- Job: left half of a toy chameleon's head, which hangs ahead of the front wheels, so every gram counts against its balance.
- Datum: X back from the nose, Y left from the centre plane, Z up from the floor, in mm.
- Right half: joins at Y 0.
- Neck: a 4.34 trunnion at X 75, Z 49, from Y 32 to 40.3. The head nods 5.8° on it, and the neck must stay clear.
- Gearbox inside: held by two flat tabs, 6 x 1.5, leaning 6° with the tongue. Their middles are at X 40.8, Z 56.9 (tip at Y 35) and X 67.3, Z 59.6 (tip at Y 39).
- Eye: a dome 38 across, turning on a 2.5 shaft that points 21° forward of Y and passes X 39.4, Y 37.9, Z 71.2.
- The underside stays open for tongue and jaw.
- Room: 135 high and 60 to this side.
- 100,000 a year.

Weight decides the wall: 1.4 mm of ABS, moulded, which still carries the fine shape of brow and crest. The crest tops out just under 120 mm.

The eye sits in a raised ring, 39.6 inside, which leaves at least 0.8 mm round the dome. Because the eye looks 21° forward while the mould opens along Y, the ring's flanks lean back far enough to release without a slide. The shaft passes through a 10 mm hole, so it touches only its own bearings.

Two flared sleeves take the gearbox tabs as the halves close, and no screw is needed there. A third sleeve, bored 4.6, runs on the neck's trunnion. Two posts take the cross screws, with tapered ends that centre the other half, and two dowels line up the seam above them. The back is cut to the neck's own shape with room for the nod, and the thin edge at the nape is blunted by 0.8 mm.

The model, in CadQuery:

```python
"""Head left. X and Z are the brief's, but Y runs to the right, so this half lies at -Y."""

import math
import cadquery as cq

WALL, RIB = 1.6, 1.4  # wall under a screw's head, rib at its free edge; the shell's own wall is HEAD_WALL
DRAFT = 0.7
LEAST_DRAFT = 0.55
GAP = 0.3
PILOT, BOSS = 1.7, 4.4  # for tapping screws of 2.2: pilot, boss
SCREW = 6.5
PEG = 4.4
TAB_W = 6
TAB_T = 1.5
LEAD, SPIGOT, DOWEL, DOWEL_L = 0.5, 1, 2.6, 3  # lead-in of a socket; how far a screw post enters its well; locating pin of a shell
SIDE = cq.Plane.named("XZ")  # sketch plane of the left shells: x, z, and height toward -Y

ROOT, TONGUE_SLOPE = (62, 0, 53), math.radians(6)
MOUTH = cq.Plane(
    ROOT,
    xDir=(math.cos(TONGUE_SLOPE), 0, math.sin(TONGUE_SLOPE)),
    normal=(-math.sin(TONGUE_SLOPE), 0, math.cos(TONGUE_SLOPE)),
)
TRAY_Z = 5.3
SHAFT_Z = 20.5
CRANK_X = -6
CASE_TABS = [(-20.7, 31), (6, 35)]  # x, and y of the socket's mouth
EYE_YAW = 21
EYE_FLOOR = 40.6
EYE_RING = 45.5
EYE_HOLE = 10
EYE_SOCKET = 39.6
HEAD_WALL = 1.4  # light, as the head overhangs the wheels
NAPE, NAPE_CHAMFER = (91, 66, 13), 0.8  # a point on the inner edge of the neck's opening (x, z, y), which is blunted
HEAD_SCREWS, HEAD_DOWELS = [(13, 66), (68, 90)], [(41, 104), (93, 109)]
NOD_AT = (75, 49)
TRUNNION_L = 8.3
TRUNNION_RUN = PEG + 0.2
ARM_Y = (29, 32)
HORNS = [((27, 91.5), -14, 7, 11.5), ((41.3, 98), -16, 10, 13.8)]  # foot, lean, radius, height
SKULL = [
    (58, 30, 10, (58, 24, 30.9), (58, 43.5, 31.7)), (49, 33.7, 10, (49.5, 24, 34.5), (50, 41.5, 35.2)),
    (41, 40.2, 10, (41.5, 23, 41), (42, 38.8, 41.7)), (29, 45.2, 10, (29.3, 21, 45.9), (29.7, 34, 46.5)),
    (16, 50.4, 9, (16.5, 18, 51), (17.7, 28.8, 51.6)), (5.5, 54.4, 8, (7, 15, 55), (11, 23.5, 55.3)),
    (0.5, 57.3, 8, (3.2, 14, 58), (8.5, 21.5, 59)), (-1, 62, 8, (2, 14, 62.5), (8, 22, 63.5)),
    (0.8, 68.5, 8, (3.5, 15, 68.5), (9, 23, 68.5)), (7, 76.5, 9, (8.5, 17, 76), (12.5, 26, 75.5)),
    (14.5, 84.4, 10, (15, 20, 83.7), (16.7, 29, 82.8)), (22, 90.7, 10, (22.3, 21, 90), (23, 31.3, 89.2)),
    (32, 96.2, 10, (32, 22, 95.6), (31.5, 34.5, 95)), (42, 99.8, 10, (42, 22, 99), (41, 37.5, 98.3)),
    (52, 101.8, 9, (51.5, 20, 100.8), (50.5, 39.5, 99.7)), (58, 105, 7, (57.5, 15, 101), (57, 40.5, 98.9)),
    (65, 110.5, 9, (65, 13, 101), (64, 41, 96.8)), (75, 116.5, 11, (73.5, 12, 99.5), (71.5, 41.5, 93.3)),
    (86, 119.6, 11, (82, 12, 96.5), (78.5, 41.5, 89.6)), (96, 117.3, 10.5, (89.3, 12, 93), (85, 41, 86)),
    (102, 113, 9.5, (93.5, 13, 90.5), (89.5, 40.5, 83)), (102, 107.5, 6, (95, 12, 86), (91.3, 40.5, 79.7)),
    (99.4, 96, 4.5, (94.5, 14, 79.5), (91.2, 41.5, 75.5)), (96.2, 80, 6, (93, 21, 72), (90.3, 43, 69.5)),
    (93.2, 66, 10, (91.2, 24, 64), (89, 44, 62)), (87.7, 55, 10, (86.2, 24, 54.8), (84.8, 44.5, 54.5)),
    (83, 46, 10, (82, 24, 46.3), (80.9, 45, 46.7)), (78.5, 37.5, 10, (77.5, 24, 38.2), (76.5, 45, 39)),
    (69, 31.7, 10, (68.6, 24, 32.6), (68, 45, 33.4))]
MOUTH_PLAN = [(3.5, 0), (6.5, 12), (12, 21), (20, 27.3), (30, 32), (35, 33.7), (40, 34.9), (92, 34.9)]  # opening under the head: x, half width
MOUTH_SIDE = [(0, 15), (0, 59), (30, 50.5), (70, 40.3), (95, 40.3), (95, 15)]
TRUNK = [(140, 9.5, 5), (120, 9.7, 4.6), (103, 11.5, 3.6), (91, 15.6, 2.8), (81, 21.8, 2.2), (70.5, 30.5, 1.9), (67, 42, 1.8), (70, 52, 1.8), (80, 59.5, 1.8),
         (94.5, 67.5, 1.9), (107, 76, 2), (121, 83.8, 2.1), (133, 88, 2.1), (146, 89, 2.1), (160, 86.8, 2.1), (173, 82.5, 2.1), (183, 77.3, 2.1), (192, 70.2, 2.1),
         (199, 62.3, 2.1), (204, 52.5, 2.2), (205.3, 41, 2.3), (203.3, 30, 2.4), (198, 22, 2.7), (189, 14.5, 3.2), (176, 10.3, 4.2), (160, 9.5, 5)]
TRUNK_CROWN, TRUNK_HALF = (140, 46), 47
COLLAR_T = 1.8


def side_at(x, z, h=0):
    return cq.Vector(x, -h, z)


def peg(root, tip, d, draft=DRAFT):
    """A boss or a cored hole, d across at its tip and wider toward its root."""
    length = (tip - root).Length
    return cq.Solid.makeCone(d / 2 + length * math.tan(math.radians(draft)), d / 2, length, root, tip - root)


def bore(mouth, end, d):
    """A deep cored hole, d across at half its depth."""
    return peg(mouth, end, d - (end - mouth).Length * math.tan(math.radians(LEAST_DRAFT)), LEAST_DRAFT)


def funnel(mouth, way, d, lead=LEAD):
    """The lead-in of a hole of d that runs along way."""
    return peg(mouth, mouth + cq.Vector(way) * (lead + 0.2), d - 0.4, 45)


def pointed(root, tip, d, draft=DRAFT):
    """A peg with a lead-in."""
    neck = tip + (root - tip).normalized() * (2 * LEAD)
    return peg(root, neck, d, draft).fuse(peg(neck, tip, d - 2 * LEAD, math.degrees(math.atan(0.5))))


def grown(points, by):
    """The corners of an outline, moved outward."""
    p = [cq.Vector(q[0], q[1]) for q in points]
    turn = math.copysign(1, sum(a.cross(b).z for a, b in zip(p, p[1:] + p[:1])))
    normals = [(b - a).normalized().cross(cq.Vector(0, 0, turn)) for a, b in zip(p, p[1:] + p[:1])]
    return [q + (a + b) * (by / (1 + a.dot(b))) for q, a, b in zip(p, normals[-1:] + normals, normals)]


def prism(plane, points, start, end, draft):
    """An outline at height start, drawn to height end; a positive draft narrows it on the way."""
    low = [cq.Vector(u, v, start) for u, v in points]
    high = [p + cq.Vector(0, 0, end) for p in grown(points, -abs(end - start) * math.tan(math.radians(draft)))]
    sides = [(low[k - 1], low[k], high[k], high[k - 1]) for k in range(len(low))]
    faces = [cq.Face.makeFromWires(cq.Wire.makePolygon(corners, close=True)) for corners in (low, high, *sides)]
    return cq.Solid.makeSolid(cq.Shell.makeShell(faces)).fix().moved(cq.Location(plane))


def box(plane, w, t, depth, draft):
    u, v = w / 2, t / 2
    return prism(plane, [(-u, -v), (u, -v), (u, v), (-u, v)], 0, depth, draft)


def socket(plane, w, t, depth):
    """A sleeve for a flat tab, from its flared mouth on the plane to the shell's wall."""
    sleeve = box(plane, w + 2 * RIB, t + 2 * RIB, depth, -DRAFT)
    return sleeve.cut(box(plane, w + 0.12, t + 0.12, depth + 1, DRAFT)).cut(box(plane, w + 2 * LEAD, t + 2 * LEAD, 1, 30))


def screw_posts(places, depth):
    """Left shell: the posts that the cross screws go into."""
    return [peg(side_at(*p, depth), side_at(*p), BOSS, LEAST_DRAFT) for p in places]


def spigots(places):
    """The tapered ends of those posts, which enter the wells and centre the shells."""
    return [peg(side_at(*p), side_at(*p, -SPIGOT), BOSS - 0.6, 15) for p in places]


def screw_pilots(places):
    return [bore(side_at(*p, -SPIGOT), side_at(*p, SCREW - 1), PILOT) for p in places]


def dowel_posts(places, depth):
    """For the dowels: plain posts in the left shell."""
    return [peg(side_at(*p, depth), side_at(*p), DOWEL + 0.6) for p in places]


def dowels(places):
    return [pointed(side_at(*p), side_at(*p, -DOWEL_L), DOWEL - 0.05) for p in places]


def inset(rings, wall, cap):
    """Rings of points, moved inward square to their surface; the first stays on the parting, the last parallel to the cap."""
    moved, last = [], len(rings) - 1
    for k, ring in enumerate(rings):
        moved.append([])
        for i, p in enumerate(ring):
            along = (ring[(i + 1) % len(ring)] - p).normalized() + (p - ring[i - 1]).normalized()
            legs = [(rings[j + 1][i] - rings[j][i]).normalized() for j in (max(k - 1, 0), min(k, last - 1))]
            a, b = (along.cross(leg).normalized() for leg in legs)
            q = p + (cap * -wall if k == last else (a + b) * (wall / (1 + a.dot(b))))
            moved[-1].append(q if k else cq.Vector(q.x, q.y, 0))
    return moved


def lofted(rings):
    parameters = [0.0]
    for i in range(len(rings[0])):
        step = sum((ring[(i + 1) % len(ring)] - ring[i]).Length for ring in rings) ** 0.75
        parameters.append(parameters[-1] + step)
    splines = [cq.Edge.makeSpline(ring, periodic=True, parameters=parameters) for ring in rings]
    return cq.Solid.makeLoft([cq.Wire.assembleEdges([spline]) for spline in splines])


def pillow(outline, crown, height, wall=0.0, draft=2.0, count=12):
    """A dome on a clockwise outline of (u, v, fullness), highest over crown."""
    rings = []
    for k in range(count + 1):
        rise = math.sin(math.radians(87) * k / count)
        spokes = [(cq.Vector(u - crown[0], v - crown[1]), n) for u, v, n in outline]
        lean = rise * height * math.tan(math.radians(draft))
        middle = cq.Vector(*crown, height * rise)
        rings.append([middle + out * (math.sqrt(1 - rise ** n) * (1 - lean / out.Length)) for out, n in spokes])
    return lofted(inset(rings, wall, cq.Vector(0, 0, 1)) if wall else rings)


def horn(foot, lean, r, h, wall=0.0, flare=0.13):
    """The left half of a horn."""
    r, h, root = r - wall, h - wall, -5 - wall
    return (
        cq.Workplane("XZ")
        .spline(
            [(r - root * flare, root), (r, 0), (r * 0.83, h * 0.5), (r * 0.5, h * 0.86), (0, h)],
            tangents=[(-flare, 1), (-1, 0)],
        )
        .lineTo(0, root)
        .close()
        .revolve(180, (0, 0), (0, -1))
        .rotate((0, 0, 0), (0, 1, 0), lean)
        .translate((foot[0], 0, foot[1]))
        .val()
    )


def eye_axis(height):
    """Square to the eye's axis, at a height outward from where it meets the centre plane; x points down."""
    yaw = math.radians(EYE_YAW)
    out = MOUTH.yDir * -math.cos(yaw) - MOUTH.xDir * math.sin(yaw)
    return cq.Plane(MOUTH.toWorldCoords((CRANK_X, 0, SHAFT_Z)) + out * height, xDir=MOUTH.zDir * -1, normal=out)


def skull(wall=0.0):
    """The left half of the head: fair lines run from the centre outline over roof and brow into the eye's socket."""
    floor = eye_axis(EYE_FLOOR)
    centre = SIDE.toLocalCoords(floor.origin)
    axis = SIDE.toLocalCoords(floor.origin + floor.zDir) - centre
    lines = []
    for (x, z, full, foot, brow), inward in zip(SKULL, grown([row[:2] for row in SKULL], -1)):
        rim = cq.Vector(x, z)
        foot, brow = cq.Vector(foot[0], foot[2], foot[1]), cq.Vector(brow[0], brow[2], brow[1])
        out = brow - centre - axis * (brow - centre).dot(axis)
        socket_edge = centre + out.normalized() * min(out.Length - 5, 16 + 0.25 * out.Length)
        top = rim + (inward - rim).normalized() * (full * 0.045) + cq.Vector(0, 0, full)
        lines.append([rim, top, foot, brow, socket_edge, centre + out.normalized() * 13])
    net = [list(ring) for ring in zip(*lines)]
    faired, count = [], 24
    for rim, top, foot, brow, edge, hub in zip(*(inset(net, wall, axis) if wall else net)):
        poles = [rim, (rim + top) * 0.5, top, top, foot, foot, foot, (foot + brow) * 0.5, brow * 0.85 + foot * 0.15,
                 brow, brow, brow, brow, edge, edge, edge, (edge + hub) * 0.5, hub]
        n = len(poles) - 1
        faired.append([
            sum((p * (math.comb(n, j) * t ** j * (1 - t) ** (n - j)) for j, p in enumerate(poles)), cq.Vector())
            for t in (k / count for k in range(count + 1))
        ])
    rings = [list(ring) for ring in zip(*faired)]
    return lofted(rings).moved(cq.Location(SIDE))


def eye_ring():
    """The bead round the eye; its flanks lie back far enough to draw along Y."""
    inner, outer = EYE_SOCKET / 2, EYE_RING / 2
    bead = (
        cq.Workplane("XZ")
        .spline(
            [(inner - 0.4, -0.2), (inner + 1.5, 1.5), (outer, -0.1), (outer + 0.9, -1.6)],
            tangents=[(1, 1.7), (1, -1.7)],
        )
        .lineTo(inner - 0.4, -1.6)
        .close()
        .revolve(360, (0, 0), (0, 1))
    )
    return bead.val().moved(cq.Location(eye_axis(EYE_FLOOR)))


def mouth_window():
    plan = [(x, -y) for x, y in MOUTH_PLAN] + [(MOUTH_PLAN[-1][0], 5), (MOUTH_PLAN[0][0], 5)]
    return (
        cq.Workplane("XY", origin=(0, 0, 10))
        .polyline(plan)
        .close()
        .extrude(60)
        .intersect(prism(SIDE, MOUTH_SIDE, -6, 50, DRAFT))
    )


def neck_gap():
    """What the neck takes out of the left half of the head, with room to nod."""
    neck = pillow(TRUNK, TRUNK_CROWN, TRUNK_HALF, -COLLAR_T - GAP)
    return neck.moved(cq.Location(SIDE)).translate(cq.Vector(-0.8, 0, 0))


def group(shapes):
    return cq.Workplane("XY").newObject(shapes)


mouths = [
    cq.Plane(MOUTH.toWorldCoords((x, -y, TRAY_Z + TAB_T / 2)), xDir=MOUTH.xDir, normal=(0, -1, 0))
    for x, y in CASE_TABS
]
mouth = side_at(*NOD_AT, ARM_Y[1] + GAP)
bearing = (
    peg(side_at(*NOD_AT, 47), mouth, TRUNNION_RUN + 2 * RIB)
    .cut(bore(mouth, side_at(*NOD_AT, ARM_Y[1] + TRUNNION_L + 2), TRUNNION_RUN))
    .cut(funnel(mouth, (0, -1, 0), TRUNNION_RUN, GAP))
)
room = (
    cq.Workplane(obj=skull(HEAD_WALL))
    .union(group([horn(*h, HEAD_WALL) for h in HORNS]))
    .cut(group([socket(plane, TAB_W, TAB_T, 14) for plane in mouths]))  # for the gearbox
    .cut(group([bearing, *dowel_posts(HEAD_DOWELS, 14)]))
    .cut(group(screw_posts(HEAD_SCREWS, 46)))
)

shell = (
    cq.Workplane(obj=skull())
    .union(group([eye_ring(), *(horn(*h) for h in HORNS)]))
    .cut(room)
    .cut(mouth_window())
    .cut(neck_gap())
)
nape = cq.Vertex.makeVertex(*side_at(*NAPE).toTuple())
nape_edge = min(shell.edges().vals(), key=lambda e: e.distance(nape))
shell = shell.newObject([nape_edge]).chamfer(NAPE_CHAMFER)
shell = shell.union(group([*spigots(HEAD_SCREWS), *dowels(HEAD_DOWELS)]))
eye = eye_axis(EYE_FLOOR - WALL / 2).origin
shell = shell.cut(cq.Solid.makeCylinder(EYE_HOLE / 2, 10, eye + cq.Vector(0, 5, 0), cq.Vector(0, -1, 0)))
shell = shell.cut(group(screw_pilots(HEAD_SCREWS)))

result = shell
```
